This part joins a motor to the end of a drone's arm and houses its speed controller. The origin is where the rotor's vertical axis crosses the arm's; the arm comes from -x.

- Arm: carbon tube, 40 mm outside, ending at x = -58, with a 4.1 mm hole underneath at x = -82. A separate cap grips its upper half with M3 screws at x = -74 and -87, y = ±25.
- Motor: 32 mm spigot, 49 mm flange seated at z = 7, three M3 threads on a 21 mm radius. Its rotating bell, 85 mm across, starts at z = 8. Its leads come down at y = 31 on a 12 mm plug.
- Controller: stands on an 83 mm cover at z = -23, stays within 38 mm of the axis, 21 mm high. It keeps at least 6 mm from the axes of the cover's four M3 screws, which stand on the diagonals at a 36.5 mm radius. Its 10 mm cable arrives through the tube, on a 12 mm plug.
- Lamp: underneath, M3 screws at x = -53, y = ±15.

Thrust reaches 147 N, torque 6.5 N m. Outdoor use, hosed down. 1,800 a year.

One piece has to keep the rotor square to the arm, so deck, tub and the lower half of the tube's socket are milled from one block of 6061, from three sides.

The tub is as wide as the bell, 85 mm, with a 2.5 mm wall, which leaves the controller an 80 mm room. Its roof is the motor's deck, 3 mm thick, with its top at z = 7, so the bell runs 1 mm above it. Four lugs inside the wall take the cover's screws without widening the pod.

The socket holds 42 mm of tube in a 40.05 mm half-bore. Its flat stops 0.5 mm below the axis, so the cap closes on the tube before metal meets metal. That suits carbon, which is better gripped all round than at a point. At the tube's end the thrust bends the neck with only 147 x 0.058 = 8.5 N m. A 4.1 mm hole underneath takes a rivet that clocks the rotor upright.

Two 13 mm holes, one from the tube and one through the deck, pass the plugs and then take grommets.

The part in CadQuery (millimetres):

```python
"""Pod mount. The motor's deck, the controller's tub and the lower half of the tube socket."""

import math
import cadquery as cq

TAP_DRILL = {3: 2.5, 4: 3.3, 5: 4.2}
PITCH = {3: 0.5, 4: 0.7, 5: 0.8}
CLEAR = {3: 3.4, 4: 4.5, 5: 5.3}
CLOSE = {3: 3.1, 4: 4.1}  # holes for the cross screws and rivets that clock a piece
TUBE_D = 40
SOCKET_END, SOCKET_FLOOR, SOCKET_NECK, SOCKET_D = -100, -58, -62, 46
POD_D, POD_WALL, POD_LOW, DECK_TOP, DECK_T = 85, 2.5, -SOCKET_D / 2, 7, 3
EAR_D = 7
EAR_T = 9
EAR_GAP = 0.5
EAR_BLEND = 8.5
EAR_ROOT = 2.6
EAR_XS, EAR_Y = (-74, -87), 25
EAR_SCREWS = [(x, y) for x in EAR_XS for y in (-EAR_Y, EAR_Y)]
LEAD_D = 13
LEAD_Z = -9.5
PHASE_AT = (0, 31)
COVER_SCREW_R = 36.5
LUG_R = 4.5
LAMP_X = -53
LAMP_SCREW = 15
RIVET_X = -82
SPIGOT_D = 32
BASE_SCREW_R = 21
BASE_LOW = DECK_TOP - DECK_T


def polar(r, angle):
    return r * math.cos(math.radians(angle)), r * math.sin(math.radians(angle))


def turned(points):
    """The solid of revolution about z of a profile of (radius, z)."""
    return cq.Workplane("XZ").polyline(points).close().revolve(360, (0, 0), (0, 1))


def tapped(d, depth):
    """A blind tapped hole up from z = 0, drilled three pitches deeper."""
    core, end = TAP_DRILL[d] / 2, depth + 3 * PITCH[d]
    return turned([(0, 0), (d / 2, 0), (d / 2, depth), (core, depth), (core, end), (0, end + 0.6 * core)])


CLAMP_BORE = TUBE_D + 0.05
COVER_HOLES = [polar(COVER_SCREW_R, a) for a in (45, 135, 225, 315)]
BASE_HOLES = [polar(BASE_SCREW_R, a) for a in (60, 180, 300)]
LAMP_HOLES = [(LAMP_X, y) for y in (-LAMP_SCREW, LAMP_SCREW)]
POD_THREAD, LAMP_WIRE, NECK_BLEND = 7, 6, 10
EAR_W = 2 * EAR_Y + EAR_D + 1


def socket_plan():
    """The socket seen from above: as wide as its ring, with an ear for each screw."""
    return (
        cq.Sketch()
        .push([(SOCKET_END / 2, 0)])
        .rect(-SOCKET_END, SOCKET_D)
        .reset()
        .push(EAR_SCREWS)
        .circle(EAR_D / 2)
        .reset()
        .clean()
        .vertices()
        .filter(lambda v: SOCKET_END + 1 < v.X < -1 and abs(abs(v.Y) - SOCKET_D / 2) < 0.01)
        .fillet(EAR_ROOT)
        .reset()
    )


def pod_plan(neck):
    """The tub, blended into that neck."""
    return (
        neck.circle(POD_D / 2)
        .reset()
        .clean()
        .vertices()
        .filter(lambda v: SOCKET_NECK < v.X < 0)
        .fillet(NECK_BLEND)
        .reset()
    )


def pod_pocket():
    """The speed controller's room, with a lug for each cover screw."""
    return (
        cq.Sketch()
        .circle(POD_D / 2 - POD_WALL)
        .parray(COVER_SCREW_R, 45, 360, 4)
        .circle(LUG_R, mode="s")
        .reset()
        .clean()
        .vertices()
        .filter(
            lambda v: abs(v.Y) > 10 and abs(v.X) > 10 and math.hypot(v.X, v.Y) > POD_D / 2 - POD_WALL - 0.01
        )
        .fillet(LUG_R)
        .reset()
    )


def socket_section():
    """Half of the split socket with its ears, seen along the arm."""
    return (
        cq.Sketch()
        .circle(SOCKET_D / 2)
        .rect(EAR_W, 2 * EAR_T)
        .clean()
        .vertices()
        .filter(lambda v: abs(v.X) < SOCKET_D / 2 and v.Y < 0)
        .fillet(EAR_BLEND)
        .reset()
        .push([(0, SOCKET_D / 2 - EAR_GAP)])
        .rect(2 * EAR_W, SOCKET_D, mode="s")
        .reset()
    )


def cylinder(plane, origin, d, length):
    """A cylinder that starts at the origin and runs along the plane's normal."""
    return cq.Workplane(plane, origin=origin).circle(d / 2).extrude(length)


# the socket's lower half, the neck and the tub
socket = (
    cq.Workplane("YZ", origin=(SOCKET_END, 0, 0))
    .placeSketch(socket_section())
    .extrude(SOCKET_NECK - SOCKET_END)
)
block = cq.Workplane("XY", origin=(SOCKET_NECK, 0, -EAR_GAP - SOCKET_D)).box(
    2 * POD_D, 2 * POD_D, SOCKET_D, centered=(False, True, False)
)
plan = cq.Workplane("XY", origin=(0, 0, POD_LOW)).placeSketch(pod_plan(socket_plan())).extrude(-POD_LOW)
body = socket.union(block).intersect(plan)
body = body.union(cylinder("XY", (0, 0, POD_LOW), POD_D, DECK_TOP - POD_LOW))

# the tube's bore, the controller's room and the leads' way between them
body = body.cut(cylinder("YZ", (SOCKET_FLOOR, 0, 0), CLAMP_BORE, SOCKET_END - SOCKET_FLOOR))
pocket = cq.Workplane("XY", origin=(0, 0, POD_LOW)).placeSketch(pod_pocket()).extrude(BASE_LOW - POD_LOW)
body = body.cut(pocket)
body = body.cut(cylinder("YZ", (SOCKET_FLOOR, 0, LEAD_Z), LEAD_D, 20))

# the deck's openings
deck_holes = (
    cq.Workplane("XY", origin=(0, 0, BASE_LOW))
    .circle(SPIGOT_D / 2)
    .pushPoints(BASE_HOLES)
    .circle(CLEAR[3] / 2)
    .pushPoints([PHASE_AT])
    .circle(LEAD_D / 2)
    .extrude(DECK_T)
)
body = body.cut(deck_holes)

# the screws, the lamp's wire and the rivet
body = body.cut(cq.Workplane("XY").pushPoints(EAR_SCREWS).circle(1.5).extrude(-SOCKET_D))
thread = tapped(3, POD_THREAD).val()
threads = (
    cq.Workplane("XY", origin=(0, 0, POD_LOW))
    .pushPoints(COVER_HOLES + LAMP_HOLES)
    .eachpoint(lambda loc: thread.moved(loc), True)
)
body = body.cut(threads)
body = body.cut(cylinder("XY", (LAMP_X, 0, LEAD_Z), LAMP_WIRE, -SOCKET_D))
body = body.cut(cylinder("XY", (RIVET_X, 0, 0), CLOSE[4], -SOCKET_D))

result = body
```
